- Right half of a walking toy's gearbox, 100,000 a year. Datum: the crank's axis, with x forward, y up and z rightward from the joint with the left half.
- Inside: a crank on a 3 mm axle that this half grips, and a slide 36.8 mm high and 48 mm long that it guides. The slide moves 5 mm each way in x. Moving parts reach z = 7.2.
- A yoke 19.6 mm wide leaves through the bottom and moves with the slide.
- Motor at (34, -4), with its face at z = 7.3, a boss of 6.15 mm, and a can of 20.1 mm in y by 15.1 mm in x.
- Outside: a clutch stem of 6.4 mm passes through at (20.5, 0), and a gear turns on a fixed 2 mm axle at (30.6, 9.3). The clutch's wheel, 23.1 mm over its teeth, turns about the stem's axis from z = 9.2 outward. A cover lies at z = 14.8.
- It stands on a floor at y = -20.2 and is held down at y = 20.2.
- The crank loads its axle with 41 N, at worst at z = 5.6. The left half holds the other end at z = -8.

This half is bearing plate, slide guide and motor mount at once, so one moulding fixes the centres of crank, motor and outer gear. ABS with 1.5 mm walls bears this side's share, 41 x 13.6 / 16 = 35 N, and holds pressed steel axles.

The inner walls above and below are the slide's rails. They stand about 18.6 mm from the axis at the joint and lean in by only 0.6 degrees, so the slide keeps more than 0.1 mm of room on each side.

The opening in the bottom is 30.6 mm wide: the yoke, its travel and 0.5 mm at each end. It runs out to the joint, so the core can form it without a slide.

The crank's axle sits in a hole 0.03 mm under size. The motor centres by its boss in a 6.25 mm hole. The clutch stem passes a 7.2 mm hole without touching. A low post lengthens the grip on the gear's axle to about 2 mm. This post is only 4 mm across, because it reaches z = 9.35, beside the clutch's wheel, and stands 13.75 mm from the clutch's axis. That leaves the wheel's teeth 13.75 - 11.55 - 2 = 0.2 mm; on a post of 4.4 mm they would rub.

Two bosses carry the cover, and two more with 1 mm spigots align and join the halves.

The part in FreeCAD (millimetres):

```python
"""Walk case right. side 1 carries the motor's face and the gears, side -1 the motor's back."""

import math
import FreeCAD as App
import Part
from FreeCAD import Vector

WALL, DRAFT, LEAST_DRAFT = 1.5, 1, 0.6
PILOT, HEAD_ROOM, BOSS_D = 1.85, 4.9, 4.8
SPIGOT = 1  # a boss enters its mate by SPIGOT
TIGHT = 0.03
MODULE = 0.5
PINION, WHEEL = 10, 45
STAGE = MODULE * (PINION + WHEEL) / 2
AXLE = 2
CLUTCH_STEM_D = 6.4
MOTOR_BOSS = 6.15
STRIDE = 5
CRANK_TEETH = 72
CRANK_AXLE = 3
CASE_IN = 7.3
YOKE_W = 9.8
CASE_OUT = CASE_IN + WALL
CASE = [(-31, -20.2, 2), (36, -20.2), (43.3, -14), (43.3, 8), (33, 20.2), (-31, 20.2, 2)]
CASE_SCREWS = [(-34, -12), (34.5, 12.5)]
WALK_PINION = (MODULE * (CRANK_TEETH + PINION) / 2, 0)
WALK_MOTOR = (34, -4)
WALK_CLUTCH_Z, WALK_COVER_Z = 9.2, 14.8
WALK_COVER_SCREWS = [(14, 15.5), (16, -15.5)]
ORIGIN = (0, 0)
UP = Vector(0, 0, 1)


def polar(r, angle, centre=ORIGIN):
    return centre[0] + r * math.cos(math.radians(angle)), centre[1] + r * math.sin(math.radians(angle))


def bearing_of(a, b):
    return math.degrees(math.atan2(b[1] - a[1], b[0] - a[0]))


def meet(a, ra, b, rb, side):
    """The point ra from a and rb from b, to the left (1) or right (-1) of the line between them."""
    d = math.dist(a, b)
    return polar(ra, bearing_of(a, b) + side * math.degrees(math.acos((ra * ra + d * d - rb * rb) / (2 * ra * d))), a)


def box(x0, y0, x1, y1):
    return [(x0, y0), (x1, y0), (x1, y1), (x0, y1)]


def bar(a, b, width):
    """A strip from a to b."""
    way = bearing_of(a, b)
    return [polar(width / 2, way + turn, p) for p, turn in ((a, -90), (b, -90), (b, 90), (a, 90))]


def rim(corners, inset, z):
    """The points of a counterclockwise outline, moved in by inset.

    A square corner (x, y, radius) is notched to the centre of its round.
    """
    points = [Vector(c[0], c[1], z) for c in corners]
    outline = []
    for k, corner in enumerate(corners):
        a = (points[k] - points[k - 1]).normalize()
        b = (points[(k + 1) % len(points)] - points[k]).normalize()
        tip = points[k] + Vector(-a.y - b.y, a.x + b.x, 0) * (inset / (1 + a.dot(b)))
        if len(corner) < 3:
            outline.append(tip)
        else:
            r = corner[2] - inset
            outline.extend([tip - a * r, tip - a * r + b * r, tip + b * r])
    return outline


def drafted(corners, z0, z1, draft=DRAFT, inset=0):
    """The outline at z0, drawn to z1 with draft."""
    far = inset + abs(z1 - z0) * math.tan(math.radians(draft))
    near_rim, far_rim = rim(corners, inset, z0), rim(corners, far, z1)
    outlines = [near_rim, far_rim]
    for k in range(len(near_rim)):
        outlines.append([near_rim[k - 1], near_rim[k], far_rim[k], far_rim[k - 1]])
    faces = [Part.Face(Part.makePolygon(points + points[:1])) for points in outlines]
    return Part.makeSolid(Part.makeShell(faces))


def case_form(height, draft, inset=0):
    """The case's outline, drawn up from z = 0, with its two round corners."""
    far = inset + height * math.tan(math.radians(draft))
    rounds = []
    for (x, y, r), start in ((CASE[0], 180), (CASE[-1], 90)):
        centre = Vector(x + r, y - math.copysign(r, y), 0)
        quarter = Part.makeCone(r - inset, r - far, height, centre, UP, 90)
        rounds.append(quarter.rotated(centre, UP, start))
    return drafted(CASE, 0, height, draft, inset).multiFuse(rounds).removeSplitter()


def turned(r0, z0, r1, z1, at):
    """A round of radius r0 at z0 and r1 at z1."""
    base = Vector(at[0], at[1], z0)
    way = UP * math.copysign(1, z1 - z0)
    if r0 == r1:
        return Part.makeCylinder(r0, abs(z1 - z0), base, way)
    return Part.makeCone(r0, r1, abs(z1 - z0), base, way)


def post(d, z0, z1, at=ORIGIN, draft=DRAFT, bevel=0):
    """A round of diameter d at z0 that narrows to z1 by its draft."""
    edge = z1 - math.copysign(bevel, z1 - z0)
    r = d / 2 - abs(edge - z0) * math.tan(math.radians(draft))
    solid = turned(d / 2, z0, r, edge, at)
    if bevel:
        solid = solid.fuse(turned(r, edge, r - bevel, z1, at))
    return solid


def hole(d, z0, z1, at=ORIGIN, draft=0, lead=0):
    """A hole that opens at z0, with a lead-in there."""
    end = d / 2 - abs(z1 - z0) * math.tan(math.radians(draft))
    if not lead:
        return turned(d / 2, z0, end, z1, at)
    neck = z0 + math.copysign(lead, z1 - z0)
    return turned(d / 2 + lead, z0, d / 2, neck, at).fuse(turned(d / 2, neck, end, z1, at))


def pilot(z0, z1, at=ORIGIN):
    """The hole in which a screw forms its thread."""
    return hole(PILOT, z0, z1, at, LEAST_DRAFT, lead=0.3)


def tie(boss, wall, z0, z1, width=2.6):
    """A rib that joins a boss to the wall beside it."""
    return drafted(bar(boss, wall, width), z0, z1, LEAST_DRAFT)


WALK_CLUSTER = meet(WALK_PINION, STAGE, WALK_MOTOR, STAGE, 1)

carrier_notch = drafted(box(-YOKE_W - STRIDE - 0.5, -22, YOKE_W + STRIDE + 0.5, -17), 0, CASE_IN, LEAST_DRAFT)

case = case_form(CASE_OUT, DRAFT)
case = case.cut(case_form(CASE_IN, LEAST_DRAFT, inset=WALL + 0.1))
case = case.cut(carrier_notch)

ear, boss = CASE_SCREWS
boss_post = post(BOSS_D + 0.03 * CASE_OUT, CASE_OUT - WALL / 2, 0, boss, draft=LEAST_DRAFT)
boss_post = boss_post.rotated(Vector(boss[0], boss[1], 0), UP, 40)  # keeps the cone's seam inside the tie
posts = [
    post(HEAD_ROOM + 2.6, 0, CASE_OUT, ear),
    tie(ear, (CASE[0][0] + 1, ear[1]), 0, CASE_OUT, 4),
    tie(boss, polar(3.1, 40, boss), CASE_IN, 0),
    boss_post,
    post(4, CASE_OUT, WALK_CLUTCH_Z + 0.15, WALK_CLUSTER, draft=0),  # clears the teeth of the clutch's wheel by 0.2
]
posts += [post(BOSS_D - 0.02, 0, -SPIGOT, p, bevel=0.3) for p in CASE_SCREWS]
posts += [post(BOSS_D, CASE_OUT, WALK_COVER_Z, p) for p in WALK_COVER_SCREWS]
case = case.multiFuse(posts).removeSplitter()

holes = [pilot(-SPIGOT, CASE_IN, p) for p in CASE_SCREWS]
holes += [pilot(WALK_COVER_Z, CASE_IN, p) for p in WALK_COVER_SCREWS]
holes += [
    hole(CRANK_AXLE - TIGHT, CASE_IN, CASE_OUT),
    hole(CLUTCH_STEM_D + 0.8, CASE_IN, CASE_OUT, WALK_PINION),
    hole(MOTOR_BOSS + 0.1, CASE_IN, CASE_OUT, WALK_MOTOR),
    hole(AXLE - TIGHT, WALK_CLUTCH_Z + 0.15, CASE_IN, WALK_CLUSTER),
]
for cutter in holes:
    case = case.cut(cutter)

result = case.removeSplitter()
Part.show(result)
```
